- Body of the driven front vehicle of a pipe crawler. It holds both wheel drives dry and carries everything else.
- Datum: centre of the middle axle; x right, y forward, z up. The floor is at z = -65; stay 25 mm above it.
- On each side, axles at y = -84, 0 and 84. Their inner bearings are 22 mm outside and 6 wide, from x = 20 outward. Idler pins, 8 mm, at y = ±42.
- Five gears a side, 45 mm over the tips, between x = 25.4 and 30.9.
- Two 32 mm motors end to end along y, the front one's axis at x = -2.5 and the rear one's at x = 2.5, on brackets 37.9 wide that stand at z = -24.
- Side covers seat at x = ±32, the lid at z = 29, the front plate at y = 125.
- The hitch seats at y = -125, with M4 holes at x = ±27, z = ±10. It brings 600 N and up to 250 N m.
- Cables pass through an M8 penetrator in the middle of the rear face (x = 0, z = 0) and a 16 mm contact insert in the middle of the front face.
- A rear view pod seats at y = -125 above the hitch, with M3 holes at x = ±7, z = 25 and a 1.2 mm cable at each of x = ±14, z = 23.
- A brake resistor is screwed to the bay floor at y = 84, and sheds up to 88 W into the hull.
- 1 bar inside, water outside, disinfectant washes.
- 10 a year.

Bearing bores on both flanks must line up with the gear centres, and only ten are needed a year, so I mill the hull from one 6061 block and hard anodise it. It measures 64 x 250 x 64 mm.

The motor bay is 38 mm wide and 53 deep, with 6.5 mm corner radii for a long cutter. That leaves side walls of 13 mm. From outside, a gear case 7 mm deep is sunk into each: five overlapping circles of 23.2 mm radius, 0.7 mm clear of the tips. The remaining 6 mm web holds the bearings in push-fit bores against a 1 mm shoulder, so the loaded axles can be slid in by hand. These bores and the pin holes are masked when the hull is anodised: a hard coat of 0.025 to 0.05 mm would close them by as much, and the bearings would no longer slide in.

The hitch screws go into the ends of the side walls, where the metal is solid. Under the motors two pockets thin the floor to 4 mm, which saves about 80 g. The lid's seal groove runs round the bay, inside the screws. The underside lies at z = -35, 30 mm above the floor.

The part in FreeCAD (millimetres):

```python
"""Hull."""

import math

import FreeCAD as App
import Part
from FreeCAD import Vector

X, Y, Z = Vector(1, 0, 0), Vector(0, 1, 0), Vector(0, 0, 1)
SIDES = (-1, 1)  # left, right
PITCH = {1.6: 0.35, 2: 0.4, 2.5: 0.45, 3: 0.5, 4: 0.7, 5: 0.8, 6: 1, 8: 1.25}  # ISO 261
BEARINGS = {"6900": (10, 22, 6)}
GROOVES = {2: (2.7, 1.5), 1.5: (2, 1.1), 1: (1.5, 0.75)}  # seal cord: width, depth
LEAD = 0.5  # lead-in chamfer
SEAT_GRIP = 0.01
PIN_GRIP = 0.02
RUN_ON = 1.6  # pitches: of a tap past its screw, and of the drill past the tap
INSERT_D = 16
INSERT_L = 6
INSERT_RIB = (2, 0.7)
INSERT_LEDGE = 1
CUP_ROOM = 6
GLAND_THREAD = 8


def seats(points, out):
    return [(Vector(*p), out) for p in points]


def flanks(x, places):
    """Seats on the left and the right flank, for (y, z) places."""
    return [seat for s in SIDES for seat in seats([(s * x, y, z) for y, z in places], X * s)]


def grid(us, vs):
    return [(u, v) for u in us for v in vs]


def push_seat_of(bearing):
    """Diameter and depth of the bore for a bearing that is pressed onto its shaft first, and then pushed in by hand (ISO 286 H7)."""
    return BEARINGS[bearing][1] + SEAT_GRIP, BEARINGS[bearing][2]


def pair(size):
    return (-size, size)


class Screws:
    """A pattern of like screws. The pieces that they join cut their holes from it."""

    def __init__(self, d, length, places):
        self.d, self.length, self.seats = d, length, places


class Dowels:
    """A pattern of like dowel pins. Each seat lies on the piece that holds the pin, which stands proud of it."""

    def __init__(self, d, length, proud, places):
        self.d, self.length, self.proud, self.seats = d, length, proud, places


AXLE_PITCH = 84
HULL_X, HULL_Y, HULL_TOP, HULL_BOTTOM, HULL_CHAMFER = 32, 125, 29, -35, 5
BAY_X, BAY_Y, BAY_FLOOR, BAY_R = 19, 117, -24, 6.5  # motor bay
SUMPS, SUMP_FLOOR = ((-BAY_Y, -40), (40, 76)), -31  # pockets under the motors
RESISTOR = (16, 21, 5)
RESISTOR_Y = 84
CASE_FLOOR = 25
CASE_R = 23.2
COVER_T = 6
HULL_BEARING = 20
HULL_LID_T, SEAL_LAND = 4, 2.5
IDLER_PIN = (8, 14)
IDLER_SEAT = 4
BRACKET_T = 5
POD_Z = 26
POD_T = 8
POD_WIRE = (14, 23)
WIRE_SEAL = (1.4, 4, 6)
AXLE_YS = (-AXLE_PITCH, 0, AXLE_PITCH)
IDLER_YS = pair(AXLE_PITCH / 2)
HULL_LID_TOP = HULL_TOP + HULL_LID_T
SIDE_SCREWS = Screws(3, 12, flanks(HULL_X + COVER_T, grid((-106.5, -63, -21, 21, 63, 106.5), pair(22.5))))
HULL_LID_SCREWS = Screws(3, 10, seats([(x, y, HULL_LID_TOP) for x, y in grid(pair(26.5), (-98, -56, -14, 14, 56, 98))], Z))
BRACKET_SCREWS = Screws(3, 12, seats([(x, y, BAY_FLOOR + BRACKET_T) for x, y in grid(pair(3.2), pair(10))], Z))
RESISTOR_SCREW = Screws(3, 10, seats([(0, RESISTOR_Y, BAY_FLOOR + RESISTOR[2])], Z))
CLEVIS_SCREWS = Screws(4, 16, seats([(x, -HULL_Y - 9, z) for x, z in grid(pair(27), pair(10))], Y * -1))
POD_SCREWS = Screws(3, 8, seats([(x, -HULL_Y - POD_T + 4, POD_Z - 1) for x in pair(7)], Y * -1))
FRONT_SCREWS = Screws(4, 16, seats([(x, HULL_Y + 9, 0) for x in pair(22.5)], Y))
BRACKET_PIN = Dowels(6, 12, BRACKET_T, seats([(0, 0, BAY_FLOOR)], Z))  # both motor brackets butt on it
FRONT_PINS = Dowels(4, 12, 6, seats([(x, HULL_Y, -11) for x in pair(22.5)], Y))
NOSE_SOCKET = (Vector(0, HULL_Y, 0), Y)


def bore(part, places, d, depth, lead=0):
    part = part.cut([Part.makeCylinder(d / 2, depth, p, out * -1) for p, out in places])
    if lead:
        part = part.cut([Part.makeCone(d / 2 + lead, d / 2, lead, p, out * -1) for p, out in places])
    return part


def thread(part, places, d, depth):
    """A tapped hole, and the tap drill's run-on below it."""
    part = bore(part, places, d, depth)
    return bore(part, places, d - PITCH[d], depth + RUN_ON * PITCH[d])


def tap(part, screws):
    return thread(part, screws.seats, screws.d, screws.length + RUN_ON * PITCH[screws.d])


def pin_hole(part, places, d, depth):
    """A reamed blind hole, with room under the reamer."""
    part = bore(part, places, d, depth)
    return bore(part, places, round(d) - 0.2, depth + 0.6)


def hold_pins(part, dowels, grip=0):
    """A pin that is not shut in from above needs more grip than its own oversize."""
    return pin_hole(part, dowels.seats, dowels.d - grip, dowels.length - dowels.proud)


def rib_way(d):
    """Width, reach and depth of the keyway for an insert's rib."""
    return INSERT_RIB[0] + 0.04, d / 2 + INSERT_RIB[1] + 0.1, INSERT_L


def insert_seat(part, place, d, lead=0, behind=CUP_ROOM):
    """The seat faces along +Y, with its keyway upward."""
    part = bore(part, [place], d + 0.1, INSERT_L, lead)
    part = bore(part, [place], d - 2 * INSERT_LEDGE, INSERT_L + behind)
    width, reach, depth = rib_way(d)
    return part.cut(Part.makeBox(width, depth, reach, place[0] + Vector(-width / 2, -depth, 0)))


def room(half, y0, y1, r, floor, grow=0):
    """A block with rounded corners, from the floor up to the top of the hull."""
    block = Part.makeBox(2 * (half + grow), y1 - y0 + 2 * grow, HULL_TOP - floor, Vector(-half - grow, y0 - grow, floor))
    corners = [e for e in block.Edges if e.BoundBox.ZLength > 1]
    return block.makeFillet(r + grow, corners)


def groove(cord):
    """The groove for a seal cord that lies around the motor bay."""
    width, depth = GROOVES[cord]
    outer = room(BAY_X, -BAY_Y, BAY_Y, BAY_R, HULL_TOP - depth, SEAL_LAND + width / 2)
    inner = room(BAY_X, -BAY_Y, BAY_Y, BAY_R, HULL_TOP - depth, SEAL_LAND - width / 2)
    return outer.cut(inner)


def gear_case(radius, waist, x):
    """A row of overlapping circles, with rounded waists between them."""
    half = AXLE_PITCH / 4
    reach = radius + waist
    rise = math.sqrt(reach**2 - half**2)
    # where a waist touches a circle, from the circle's centre
    dy, dz = half * radius / reach, rise * radius / reach

    def arc(s, *points):
        return Part.Arc(*[Vector(x, s * y, s * z) for y, z in points]).toShape()

    edges = []
    for s in SIDES:  # along one side and around its end, then back along the other
        for y in (IDLER_YS[0], 0, IDLER_YS[1], AXLE_PITCH):
            edges.append(arc(s, (y - 2 * half + dy, dz), (y - half, rise - waist), (y - dy, dz)))
            if y < AXLE_PITCH:
                edges.append(arc(s, (y - dy, dz), (y, radius), (y + dy, dz)))
            else:
                edges.append(arc(s, (y - dy, dz), (y + radius, 0), (y - dy, -dz)))
    return Part.Face(Part.Wire(edges))


hull = Part.makeBox(2 * HULL_X, 2 * HULL_Y, HULL_TOP - HULL_BOTTOM, Vector(-HULL_X, -HULL_Y, HULL_BOTTOM))
hull = hull.makeChamfer(
    HULL_CHAMFER,
    [e for e in hull.Edges if abs(e.CenterOfMass.z - HULL_BOTTOM) < 0.01 and e.BoundBox.YLength > HULL_Y and e.BoundBox.XLength < 1],
)
hull = hull.cut(room(BAY_X, -BAY_Y, BAY_Y, BAY_R, BAY_FLOOR))
for ends in SUMPS:
    hull = hull.cut(room(BAY_X, *ends, BAY_R, SUMP_FLOOR))
hull = hull.cut(groove(2))
for s in SIDES:
    hull = hull.cut(gear_case(CASE_R, 4, s * HULL_X).extrude(X * (-s * (HULL_X - CASE_FLOOR))))
hull = hull.removeSplitter()
axles = flanks(CASE_FLOOR, grid(AXLE_YS, [0]))
hull = bore(hull, axles, push_seat_of("6900")[0], CASE_FLOOR - HULL_BEARING, lead=LEAD)
hull = bore(hull, axles, 19, CASE_FLOOR - BAY_X)
idlers = flanks(CASE_FLOOR, grid(IDLER_YS, [0]))
hull = bore(hull, idlers, IDLER_PIN[0], IDLER_SEAT, lead=LEAD)
hull = bore(hull, idlers, 5, CASE_FLOOR - BAY_X)  # vents the seat
hull = insert_seat(hull, NOSE_SOCKET, INSERT_D, LEAD)
hull = hold_pins(hull, BRACKET_PIN, PIN_GRIP)
hull = hold_pins(hull, FRONT_PINS)
hull = bore(hull, seats([(0, -HULL_Y, 0)], Y * -1), GLAND_THREAD, HULL_Y - BAY_Y)
hull = bore(hull, seats([(x, -HULL_Y, POD_WIRE[1]) for x in pair(POD_WIRE[0])], Y * -1), WIRE_SEAL[1], HULL_Y - BAY_Y + 2)
for screws in (SIDE_SCREWS, HULL_LID_SCREWS, BRACKET_SCREWS, RESISTOR_SCREW, CLEVIS_SCREWS, POD_SCREWS, FRONT_SCREWS):
    hull = tap(hull, screws)

result = hull.removeSplitter()
Part.show(result)
```
